A container-sized launch station needs a cross piece at the foot of each end wall, between the two corner posts.

- The posts and corner castings have flat inner faces 2,114 mm apart; the part is joined to both.
- Its top lies at floor level. Wall panels and a 60 mm deep door frame stand on it.
- The wall zone is 60 mm deep, from the outer face to the floor's edge.
- Toward the room it needs a flat upright face, from 25 to 145 mm below floor level, for the floor's edge support.
- The castings' undersides lie 178 mm below floor level; stay at least 12 mm above them.
- Worst load: 3 kN at mid-span, from the door wall and people carrying equipment in.
- Outdoors, in rain and road spray.
- 20 a year.

The part is a straight beam with a flat back and a flat top, so I saw it from steel channel and weld it in; S235 suits the welded frame, and paint follows after welding.

The channel is 160 mm high, 60 mm deep and 4 mm thick, cut to 2,114 mm. The 60 mm flanges fill the wall's depth, so panels and door frame stand on the upper one. The web faces the room and gives the floor support its flat face. The open side looks outward, where water can run off and a brush can reach.

At 160 mm the underside stays 18 mm above the castings' undersides. With 3 kN in the middle the moment is 3,000 x 2,114 / 4 = 1.59 kN m. The section modulus is about 51,000 mm³, so the stress is 31 N/mm². The sag is about 0.7 mm, little enough for a door frame.

The part in build123d (millimetres):

```python
"""Sill, drawn on end: z runs along it, x is the height with floor level at x = 80, and y points outward from the web's room face."""

from build123d import *

WIDTH = 2438
CASTING = (162, 178, 118)  # ISO 1161
HALF_X = WIDTH / 2 - CASTING[0]
BOTTOM_RAIL = (160, 60, 4)


def polygon(points, radius=0):
    with BuildSketch() as shape:
        area = sum(a[0] * b[1] - a[1] * b[0] for a, b in zip(points, [*points[1:], points[0]]))
        Polygon(*(points if area > 0 else points[::-1]), align=None)
        if radius:
            fillet(shape.vertices(), radius)
    return shape.sketch


def channel_profile(w, h, wall):
    return polygon([(-w / 2, 0), (w / 2, 0), (w / 2, h), (w / 2 - wall, h), (w / 2 - wall, wall), (wall - w / 2, wall), (wall - w / 2, h), (-w / 2, h)])


with BuildPart() as sill:
    extrude(channel_profile(*BOTTOM_RAIL), amount=2 * HALF_X)

result = sill.part
```
